Two small servo motors in a robot's forearm each drive a 9 mm wide, 5 mm pitch round-tooth belt, and both shall use this 18-tooth wheel. Distances are from the motor's flange. The shaft is 11 mm in diameter and 38 mm long, with a 4 mm square key sunk 2.5 mm, and a fixed pilot stands 3 mm proud around it. The teeth must begin at 28 mm on one motor and 11.5 mm on the other. The driven wheel has a rim on the side away from the motor only. Rated torque is 0.64 N m, top speed about 5,000 rpm, and owners must be able to take the wheel off. Annual need: 800.

One wheel for both motors has to fit the tighter place, where only 8.5 mm lie between the pilot and the teeth. I make the hub, rim included, 8 mm long, which leaves 0.5 mm.

It is turned from 7075-T6, which is light on the motor shaft and hard for an aluminium. The 18 grooves are milled and the keyway is broached. The toothed part is 27.5 mm across and 10 mm long for the 9 mm belt. On the first motor its end is flush with the shaft's.

A 32 mm rim stands on the motor side only. The driven wheel has its rim on the other side, so the two keep the belt between them, and it can still be slipped off.

The key carries the torque: 0.64 N m is 116 N at the shaft's surface. An M3 set screw in the 22 mm hub, opposite the keyway, only stops the wheel from creeping along the shaft.

The model, in CadQuery:

```python
"""Motor pulley. Its teeth begin at z = 0 and run upward; the hub and the motor lie below."""

import cadquery as cq

KEY_WIDTH, KEY_SUNK = 4, 2.5  # DIN 6885 A, square
KEY_PLAY = 0.2
SHAFT = 11
SMALL_PULLEY = 18
EDGE = 0.3  # broken edge on turned pieces

PULLEY_FACE, PULLEY_RIM = 10, 1.5
HUB, HUB_END = 22, -8
RIM, TOOTHED = 32, 27.5
SET_TAP, SET_TAP_DEPTH, SET_TAP_Z = 3, 7, -4.8
GROOVE_WIDTH, GROOVE_DEPTH = 3.2, 2.2

# (radius, height): up the outside, then down the bore
section = [
    (HUB / 2 - EDGE, HUB_END),
    (HUB / 2, HUB_END + EDGE),
    (HUB / 2, -PULLEY_RIM),
    (RIM / 2 - EDGE, -PULLEY_RIM),
    (RIM / 2, -PULLEY_RIM + EDGE),
    (RIM / 2, -EDGE),
    (RIM / 2 - EDGE, 0),
    (TOOTHED / 2, 0),
    (TOOTHED / 2, PULLEY_FACE - EDGE),
    (TOOTHED / 2 - EDGE, PULLEY_FACE),
    (SHAFT / 2 + EDGE, PULLEY_FACE),
    (SHAFT / 2, PULLEY_FACE - EDGE),
    (SHAFT / 2, HUB_END + EDGE),
    (SHAFT / 2 + EDGE, HUB_END),
]
wheel = cq.Workplane("XZ").polyline(section).close().revolve(360, (0, 0, 0), (0, 1, 0))

root = TOOTHED / 2 - GROOVE_DEPTH
grooves = (
    cq.Workplane("XY")
    .polarArray(root + 4, 0, 360, SMALL_PULLEY)
    .slot2D(8, GROOVE_WIDTH)
    .extrude(PULLEY_FACE)
)

keyway_top = SHAFT / 2 - KEY_SUNK + KEY_WIDTH + KEY_PLAY
keyway = cq.Workplane("XY", origin=(0, 0, HUB_END)).box(
    keyway_top, KEY_WIDTH, PULLEY_FACE - HUB_END, centered=(False, True, False)
)

set_tap = (
    cq.Workplane("YZ", origin=(-HUB / 2, 0, SET_TAP_Z))
    .circle(SET_TAP / 2)
    .extrude(SET_TAP_DEPTH)
)

result = wheel.cut(grooves).cut(keyway).cut(set_tap)
```
